A vibrating disc turns water into mist in a toy. It has to be held by its rim, sealed against the water, and left free to vibrate. Two of these pieces do that, one on each face. 200,000 a year.

- The disc is 13.8 mm in diameter and 0.6 mm thick, with a 5 mm mesh in the middle.
- It lies midway in a round space 16.4 mm across and 2.6 mm deep, between two flat rigid walls.
- The wall on the water side has a 9 mm opening. The other has a 5 mm one, and a 1.8 mm hole 4.3 mm from the centre, through which the disc's leads pass.
- Two thin leads are soldered to the disc 4.3 mm from its centre.
- The water stands only a few centimetres high.
- The disc runs at about 110 kHz, and must stay centred.
- Both pieces should be the same, so that they can't be swapped.

The rim has to be held softly, or the disc can't vibrate, so I compression-mould a silicone ring.

Each ring has two zones. The inner one is a lip that bears on the disc's face outside 11.2 mm diameter, clear of mesh and solder joints. It is 1.2 mm high where only 1.0 mm is free, so it is squeezed by 0.2 mm, or 17%. That is ample for a few centimetres of water.

The outer zone is a collar, 15.8 mm across, that reaches to the disc's mid-plane. It surrounds the disc with 0.05 mm to spare and has 0.3 mm of room outside, so the disc stays within 0.35 mm of the centre. The collar stops 0.2 mm short of the wall, so it takes none of the squeeze and the force stays on the lip. The lip's sides lean a little towards its top, which helps the ring out of the mould.

Two such rings meet at the disc's middle, so one mould serves both faces.

The part in FreeCAD (millimetres):

```python
"""Disc seal. One of two rings that hold the disc by its rim; z = 0 is the middle of the disc. Only the lip is squeezed: the collar round it centres the disc."""

import FreeCAD as App
import Part
from FreeCAD import Vector

SEAL_ROOM, SEAL_R, SEAL_T, SEAL_BORE = 2.6, 7.9, 1.2, 5.6  # each seal's lip is squeezed 17%
DISC_D, DISC_T = 13.8, 0.6

edge, face, top, collar = DISC_D / 2 + 0.05, DISC_T / 2, DISC_T / 2 + SEAL_T, SEAL_ROOM / 2 - 0.2
points = [(edge, 0), (SEAL_R, 0), (SEAL_R, collar), (edge + 0.2, collar), (edge - 0.2, top), (SEAL_BORE + 0.2, top), (SEAL_BORE, collar), (SEAL_BORE, face), (edge, face), (edge, 0)]
profile = Part.Face(Part.makePolygon([Vector(x, 0, z) for x, z in points]))
seal = profile.revolve(Vector(0, 0, 0), Vector(0, 0, 1), 360)

result = seal
Part.show(result)
```
